Payloads of up to 1.5 kg hang under a drone and are changed by hand; this part is the payload's half of the joint and carries 35 N downward. From the joint's face, the aircraft offers an 18 mm bore with a 1 mm chamfer at its mouth, in which its spring contacts end 10.2 mm up, and a 2.7 mm clocking hole, 8 mm deep and 12.5 mm off the axis, in line with the connector's key, while a loose union ring with a 1.5 mm lip, a 30.4 mm hole in it and 35 mm of clear bore above pulls this part upward and must turn freely over the 41 mm disc that the part is bolted to from below, by four M3 screws on a 22 mm circle, 45 degrees off the key, that reach 4.3 mm in. A 12 mm round connector with a 15 × 1.5 mm flange and a 2 mm key reaching 7 mm from its axis passes through the middle, and its contacts must meet centred and at the right angle.

The connector's pins must never touch at the wrong angle, so the part meets the aircraft in steps. A pilot, 17.94 mm across and 10.2 mm long, enters first. A 2.5 × 12 mm dowel pressed in beside it stands 7.2 mm above the face, so it finds its hole only when the pilot is 3 mm in. The chamfers, 0.5 mm on the pilot and 1 mm on the bore, take up half of that, and the last 1.5 mm are centred.

The part is turned from 6061, with pilot and seat cut together so that they are square. Its 34.4 mm flange is 3 mm thick and just passes inside the ring. The ring's lip pulls under it. The 30 mm neck below is 1.8 mm long against a 1.5 mm lip, and these 0.3 mm let the ring turn when everything is bolted up.

The bore is 12 mm with a broached keyway, and a recess at the pilot's end holds the connector's flange. The four M3 threads run through the full 4.8 mm of neck and flange.

The model, in build123d:

```python
"""Coupling plug. Its pilot enters 3 mm before its dowel, and that before the ring's thread bites"""

import math
from build123d import *

BOND = 0.1
PRESS = 0.02
LATCH_PIN_D = 2.5
PLUG_PILOT_D, PLUG_PILOT_L, PLUG_FLANGE_D, PLUG_FLANGE_T, PLUG_NECK_D, PLUG_L, PLUG_PCD = 18, 10.2, 34.4, 3, 30, 4.8, 22
PORT_D = 12
PORT_FLANGE = 15
PORT_FLANGE_T = 1.5
PORT_KEY = 2
PORT_KEY_TO = 7
CLOCK_R = 12.5
X = Vector(1, 0, 0)
Z = Vector(0, 0, 1)


def polar(diameter, count, start=45):
    return [(diameter / 2 * math.cos(a), diameter / 2 * math.sin(a)) for a in (math.radians(start + 360 * k / count) for k in range(count))]


def level(points, z):
    return [(x, y, z) for x, y in points]


def facing(origin, normal):
    """A sketch plane whose second axis points up, or along Y if it is level."""
    normal = Vector(normal)
    return Plane(origin, x_dir=Z.cross(normal) if Z.cross(normal).length > 1e-6 else X, z_dir=normal)


def slab(plane, size, depth, corner=0, at=((0, 0),), mode=Mode.ADD, taper=0):
    """Sketches rectangles and extrudes them."""
    with BuildSketch(plane) as sketch:
        with Locations(*at):
            RectangleRounded(*size, corner) if corner else Rectangle(*size)
    extrude(sketch.sketch, amount=depth, taper=taper, mode=mode)


def rounds(places, along, diameter, length, mode=Mode.ADD):
    """Round bosses that start at these places."""
    with Locations(*(facing(p, along).location for p in places)):
        Cylinder(diameter / 2, length, align=(Align.CENTER, Align.CENTER, Align.MIN), mode=mode)


def holes(places, along, diameter, depth):
    rounds(places, along, diameter, depth, Mode.SUBTRACT)


def keyway(z, depth, play=0, mode=Mode.SUBTRACT):
    """Clocks a half of the payload's connector."""
    slab(Plane.XY.offset(z), (PORT_KEY_TO - play, PORT_KEY - play), depth, at=[((PORT_KEY_TO - play) / 2, 0)], mode=mode)


def turned(profile, mode=Mode.ADD):
    """Revolves an outline of (radius, z) about Z."""
    with BuildSketch(Plane.XZ) as sketch:
        Polygon(*profile, align=None)
    revolve(sketch.sketch, Axis.Z, mode=mode)


PLUG_OUTSIDE = [(PLUG_PILOT_D / 2 - 0.53, PLUG_PILOT_L), (PLUG_PILOT_D / 2 - 0.03, PLUG_PILOT_L - 0.5), (PLUG_PILOT_D / 2 - 0.03, 0), (PLUG_FLANGE_D / 2, 0), (PLUG_FLANGE_D / 2, -PLUG_FLANGE_T),
                (PLUG_NECK_D / 2, -PLUG_FLANGE_T), (PLUG_NECK_D / 2, -PLUG_L)]

with BuildPart() as plug:
    turned([*PLUG_OUTSIDE, (PORT_D / 2, -PLUG_L), (PORT_D / 2, PLUG_PILOT_L)])
    holes([(0, 0, PLUG_PILOT_L)], -Z, PORT_FLANGE + BOND, PORT_FLANGE_T)
    keyway(-PLUG_L, PLUG_L + PLUG_PILOT_L)
    holes(level(polar(PLUG_PCD, 4), -PLUG_L), Z, 3, PLUG_L)
    holes([(CLOCK_R, 0, -PLUG_L)], Z, LATCH_PIN_D - PRESS, PLUG_L)

result = plug.part
```
